- Holds a forward-looking camera and its window on the nose of a robotic mower and keeps them dry.
- Datum: on the ground under the middle of the drive axle; x to the tail, z up.
- Chassis: two bosses at (−111, ±36), tops at z = 180, with 3.4 mm holes.
- Camera: 36 × 16 mm board with its back at x = −132, line of sight at z = 192, holes at y = ±14. Its lens reaches 30 mm forward.
- Window: clear, 2 mm thick, curved to 91.4 mm outer radius about a vertical line at x = −74.
- Lead: leaves to the rear at z = 192 through a grommet for a 9 mm hole in a 3.5 mm wall.
- Cover above (y, z): (0, 208), (±44, 207), (±79, 170). It floats with the mower's body: 8 mm fore and aft, 3 mm to each side, 4 mm up.
- Sun, rain, water jets. 40,000 a year.

The housing must stay tight round the window and last in the sun. It is one ASA moulding, open only at the front, at the lead's hole and at a vent, so the window's bond, the grommet and the vent's membrane are the only seals. The vent is a 2 mm hole in the back wall at y = 28, z = 194, under a membrane rated for water jets, which is stuck on from behind. Without it, when rain cools the housing from 60 to 20 °C, the air inside would fall about 12 kPa below that outside, which could draw water past the grommet and fog the window.

Its outline is a low trapezium, 115 mm wide over the rounded corners of its foot and 24 mm high, which follows the cover's slope. The sharp corners from which the foot is drawn lie at y = ±66, which leaves the cover 3.7 mm sideways near the foot. From ±68 the gap would be 2.6 mm, but the cover sways 3 mm, so a slanting bump that also pushes the cover back would drive it against the housing. It is drawn along the line of sight and widens forward by 0.55° a side, so the deep room comes off a plain core. The back wall is 2.2 mm thick and the sides about 2.8 mm.

The front edge follows the window's curve. A rebate takes the window with 0.4 mm all round for adhesive, and the housing's edge stands 0.6 mm proud to shield it. The window's designer is asked to draw its outline from the same corners at y = ±66, 1.6 mm inside the housing's.

Two bosses, which end 12 mm from the housing's back face, carry the board, which leaves the lens about 1.4 mm behind the window. A pad thickens the wall to 3.5 mm for the grommet. Two ears behind the housing take the mounting screws, so these need no hole into the dry room.

CAD program (CadQuery, mm):

```python
"""Camera housing."""

import math
import cadquery as cq

WINDOW_X = -166
WINDOW_R = 92
WALL = 3.5
CLEAR_D = 4.6
SMALL_BOSS_D, SMALL_PILOT_D = 6.8, 2.3  # for 2.9 mm thread-forming screws
CAMERA_Z = 180
CAMERA_BACK = -120
GROMMET_HOLE = 9
ROOT_FILLET = 0.8

CAMERA_SCREWS = [(-111, -36), (-111, 36)]


def slope(degrees):
    return math.tan(math.radians(degrees))


def post(points, root, tip, d, draft=0.6):
    """Bosses forward from the back wall, d across at their tips."""
    height = root - tip
    return (
        cq.Workplane("ZY", origin=(CAMERA_BACK + root, 0, CAMERA_MIDDLE))
        .pushPoints([(z, y) for y, z in points])
        .circle(d / 2 + height * slope(draft))
        .extrude(height, taper=draft)
    )


def pilot(y, mouth, floor, d, draft=0.25):
    """A cored hole for a thread-forming screw, with its lead-in."""
    r, depth = d / 2, floor - mouth
    return (
        cq.Workplane("XY", origin=(CAMERA_BACK, y, CAMERA_MIDDLE))
        .polyline([(mouth, 0), (mouth, r + 0.5), (mouth + 0.5, r), (floor, r - depth * slope(draft)), (floor, 0)])
        .close()
        .revolve(360, (0, 0), (1, 0))
    )


CAMERA_WALL, CAMERA_MIDDLE, CAMERA_STAND, LENS_SCREWS = 2.2, CAMERA_Z + 12, 12, (-14, 14)
CAMERA_FILLET = 1.3
CAMERA_VENT, CAMERA_VENT_D = (28, 2), 2  # (y, z) from the line of sight; a membrane is stuck over it from behind


def camera_tube(inside):
    """The camera housing's outline, or so much inside it, widening forward from the back wall."""
    length, draft = 60, 0.55
    grow = length * slope(draft) - inside  # at the front end
    foot, top = 66 + grow / slope(22.5), 42 + grow * slope(22.5)  # the sides lean at 45 degrees
    low, high = CAMERA_Z - grow, CAMERA_Z + 24 + grow
    outline = (
        cq.Sketch()
        .polygon([(-foot, low), (foot, low), (top, high), (-top, high), (-foot, low)])  # the foot clears the cover's sway
        .vertices("<Y")
        .fillet(6 + grow)
        .reset()
        .vertices(">Y")
        .fillet(14 + grow)
        .reset()
    )
    return cq.Workplane("YZ", origin=(CAMERA_BACK - length, 0, 0)).placeSketch(outline).extrude(length, taper=draft)


def window_curve(behind):
    return cq.Workplane("XY", origin=(WINDOW_X + WINDOW_R, 0, CAMERA_Z - 20)).circle(WINDOW_R - behind).extrude(60)


floor_x = CAMERA_BACK - CAMERA_WALL

part = (
    camera_tube(0)
    .intersect(window_curve(0))
    .cut(camera_tube(CAMERA_WALL + 0.6).translate((-CAMERA_WALL, 0, 0)))
)
part = part.edges().filter(lambda e: abs(e.Center().x - floor_x) < 0.01).fillet(CAMERA_FILLET)
part = part.cut(camera_tube(1.2).cut(window_curve(2.6)))  # rebate for the window and its bond line

# ears, lens bosses and the grommet's seat
for x, y in CAMERA_SCREWS:
    length = x + 6 - CAMERA_BACK + 1
    grow = 2 * length * slope(0.5)
    ear = (
        cq.Workplane("YZ", origin=(CAMERA_BACK - 1, y, CAMERA_Z + 1.5))
        .rect(16 + grow, 2.84 + grow)
        .extrude(length, taper=0.5)
    )
    screw = cq.Workplane("XY", origin=(x, y, CAMERA_Z - 1)).circle(CLEAR_D / 2).extrude(5)
    part = part.union(ear).cut(screw)

part = part.union(post([(y, 0) for y in LENS_SCREWS], -1, -CAMERA_STAND, SMALL_BOSS_D - 0.6))
part = part.union(post([(0, 0)], -1, -WALL, 13))
part = (
    part.edges("%CIRCLE")
    .filter(lambda e: any((e.Center() - cq.Vector(floor_x, y, CAMERA_MIDDLE)).Length < 0.05 for y in LENS_SCREWS))
    .fillet(ROOT_FILLET)
)

for y in LENS_SCREWS:
    part = part.cut(pilot(y, -CAMERA_STAND, -1.4, SMALL_PILOT_D))
for at, d in (((0, 0), GROMMET_HOLE), (CAMERA_VENT, CAMERA_VENT_D)):
    hole = (
        cq.Workplane("YZ", origin=(CAMERA_BACK - WALL - 1, 0, CAMERA_MIDDLE))
        .pushPoints([at])
        .circle(d / 2)
        .extrude(WALL + 2)
    )
    part = part.cut(hole)

result = part
```
